Needed: the left half of a front bumper for a wheeled robot, 40 a year. It protects a formed plastic shell from scuffs and frames the view of a floor scanner. Datum: the floor on the centreline; x left, y rearward.

1. Shell, at 40 mm above the floor: the front is an arc of 480 mm radius with its tip at y -305, running through a 110 mm corner into a side at x 262. All walls lean in by 1 degree.
2. The shell has an opening 350 mm wide in its front, from 81.5 to 110.5 mm high.
3. The scanner is 38 mm square, centred at x 0, y -271, and stands from 85 to 121 mm high. It should see nearly a half circle ahead, but nobody should see into the base past it.
4. The right half meets this one at x 0.
5. Add no more than 5 mm to the shell, and stay at least 35 mm off the floor.

The scanner's tunnel makes this shape: a skin with a pocket reaching back through the shell. Sintered PA12 builds both in one piece without a tool, and paint covers the grain.

The skin is 2.4 mm thick and stands 0.1 mm off the shell for adhesive. It runs from 40 to about 116 mm high and wraps round the corner to y -168 at its lower edge. It guards against scuffs; it has no cushion for a hard impact.

The slot is 24 mm high and ends at x 165. Its back wall lies at y -268, just behind the scanner's centre, so the view ends only where the slot's outer corner cuts it, about 2 degrees short of square to the side. Both halves together give about 175 degrees. A 2 mm lining closes the slot above, below and behind. Only a notch, 20 mm wide on this half, lets the scanner in.

The part in build123d (millimetres):

```python
"""Left bumper."""

from functools import cache
from math import radians, sqrt, tan
from types import SimpleNamespace as Sizes
from build123d import *

CUT, KEEP = Mode.SUBTRACT, Mode.INTERSECT
SKIN = 2  # wall of the sintered covers
BASE = Sizes(half=262, front=-305, rear=211, front_r=480, rear_r=900, front_corner=110, rear_corner=100,
             low=40, draft=1, wall=3.6, edge=7, lip=12)
BUMPER = Sizes(wall=2.5, top=116, slot_half=165, slot_low=84, slot_high=108, back=-268)
LIDAR = Sizes(y=-271, size=38, low=85, top=121, ears=24)


def slab(x, y, z, mode=Mode.ADD):
    """A box; each size is a pair of limits, or a width about the middle."""
    limits = [v if isinstance(v, tuple) else (-v / 2, v / 2) for v in (x, y, z)]
    with Locations(tuple(sum(v) / 2 for v in limits)):
        Box(*(abs(v[1] - v[0]) for v in limits), mode=mode)


def rounded(*corners):
    """A flat outline through (x, y); a third number rounds that corner."""
    with BuildSketch() as outline:
        Polygon(*(corner[:2] for corner in corners), align=None)
        for x, y, *radius in corners:
            if radius and radius[0]:
                fillet(outline.vertices().sort_by_distance((x, y, 0))[0], radius[0])
    return outline.sketch


def prism(outline, plane, start, end, mode=Mode.ADD):
    extrude(plane.offset(start) * outline, amount=end - start, dir=plane.z_dir, mode=mode)


def plan(side=0, front=None, rear=None):
    """The base's outline, drawn in by so much at the sides, front and rear."""
    front, rear = (side if v is None else v for v in (front, rear))
    half, ends = BASE.half - side, []
    for way, tip, radius, corner, inset in ((-1, BASE.front, BASE.front_r, BASE.front_corner, front), (1, BASE.rear, BASE.rear_r, BASE.rear_corner, rear)):
        tip, radius, corner = tip - way * inset, radius - inset, corner - min(side, inset) * 0.7 - min(side, inset, 20) * 0.3
        middle = Vector(0, tip - way * radius)
        centre = Vector(half - corner, middle.Y + way * sqrt((radius - corner) ** 2 - (half - corner) ** 2))
        out = (centre - middle).normalized()
        ends.append((Vector(0, tip), centre + out * corner, centre + (out + Vector(1, 0)).normalized() * corner, centre + Vector(corner, 0)))
    with BuildSketch() as outline:
        with BuildLine():
            other = lambda p: Vector(-p.X, p.Y)
            for tip, start, middle, end in ends:
                ThreePointArc(other(start), tip, start)
                ThreePointArc(start, middle, end)
                ThreePointArc(other(start), other(middle), other(end))
            Line(ends[0][3], ends[1][3])
            Line(other(ends[0][3]), other(ends[1][3]))
        make_face()
    return outline.sketch


def drawn_in(z):
    return (z - BASE.low) * tan(radians(BASE.draft))


def base_wall(inset, z0, z1):
    with BuildPart() as part:
        extrude(Pos(0, 0, z0) * plan(inset + drawn_in(z0)), amount=z1 - z0, dir=(0, 0, 1), taper=BASE.draft)
    return part.part


def lidar_slot(grown):
    half, low, high = BUMPER.slot_half + grown, BUMPER.slot_low - grown, BUMPER.slot_high + grown
    return rounded((-half, low, 3 + grown), (half, low, 3 + grown), (half, high, 3 + grown), (-half, high, 3 + grown))


@cache
def make_left_bumper():
    with BuildPart() as part:
        add(base_wall(-BUMPER.wall, BASE.low, BUMPER.top))
        add(base_wall(-0.1, BASE.low, BUMPER.top), mode=CUT)
        prism(rounded((-330, BASE.low), (-168, BASE.low), (-205, BUMPER.top - 4, 22), (-330, BUMPER.top + 1)), Plane.YZ, 0, 300, KEEP)
        with BuildPart():  # the slot's lining
            prism(lidar_slot(SKIN), Plane.XZ, -BUMPER.back - SKIN, 320)
            add(base_wall(-1, BASE.low, BUMPER.top), mode=KEEP)
        prism(lidar_slot(0), Plane.XZ, -BUMPER.back, 320, CUT)
        slab(LIDAR.size + 2, (LIDAR.y - LIDAR.size / 2 - 1, -240), (BUMPER.slot_low, 130), CUT)
        slab((-300, 0.05), 800, 400, CUT)
    return part.part


result = make_left_bumper()
```
